Each drive wheel of the robot hangs on an arm that swings 5.4° up and down about this pin. 600 a year.

Measure from the pin's middle. The arm carries two bronze bushes with 12 mm bores, centred 10.5 to each side; pressing them in can close the bores by 0.03. The arm sits in a fork whose cheeks reach from 19.15 to 28 on both sides, with 12 mm reamed holes. A tyre passes beside one end: nothing beyond 35.

On a door sill the wheel takes 900 N, 60.5 mm to one side of the pin's middle. That brings the pin 390 N across and a tilting moment of 54 N m.

It sits 100 mm above floors that are mopped daily. A technician must be able to draw it out with simple tools, away from the tyre, with the wheel in place.

The moment decides the strength. Over the cheeks' centres, 47 mm apart, 54 N m make 1,155 N, and the 390 N add 195 at each end. That bends the pin with 1,350 N × 13.1 mm = 17.7 N m at a bush. On this diameter it is about 106 MPa, which stainless 303 bears. It also stands wet floors without a coating that would upset the fit.

The pin is ground to 11.94. With the bushes closed by 0.03, it still has 0.03 mm of play.

It is 64 long, without a head or shoulder, and held by a clip on each side. With the clips off it slides out away from the tyre, and it fits either way round. The grooves are 9 mm across and 1.15 wide for standard E-clips. They start at 28.2, which leaves 0.2 mm beside each cheek. The ends stop at 32, clear of the tyre, and have 0.5 mm chamfers to enter the bushes.

CAD program (build123d, mm):

```python
"""Pivot pin."""

from build123d import *

BOTH = (1, -1)
CUT = Mode.SUBTRACT
PIN_D, PIN_L, PIN_PLAY, CLIP_AT = 12, 64, 0.06, 28.2      # pressing a bush in takes 0.03 of the play


def polygon(points, radius=0):
    turn = sum(a[0] * b[1] - a[1] * b[0] for a, b in zip(points, [*points[1:], points[0]]))
    with BuildSketch() as outline:
        Polygon(*(points if turn > 0 else points[::-1]), align=None)
        if radius:
            fillet(outline.vertices(), radius)
    return outline.sketch


def turned(profile, mode=Mode.ADD):
    """Revolves (diameter, z) points about z."""
    revolve(Plane.XZ * polygon([(d / 2, z) for d, z in profile]), Axis.Z, mode=mode)


LEAD_IN = 0.5
CLIP_GROOVE = (9, 1.15)      # DIN 6799

with BuildPart() as pin:
    Cylinder((PIN_D - PIN_PLAY) / 2, PIN_L)
    chamfer(pin.edges().filter_by(GeomType.CIRCLE), LEAD_IN)
    for end in BOTH:
        turned([(d, end * z) for d, z in ((CLIP_GROOVE[0], CLIP_AT), (PIN_D, CLIP_AT), (PIN_D, CLIP_AT + CLIP_GROOVE[1]), (CLIP_GROOVE[0], CLIP_AT + CLIP_GROOVE[1]))], CUT)

result = pin.part
```
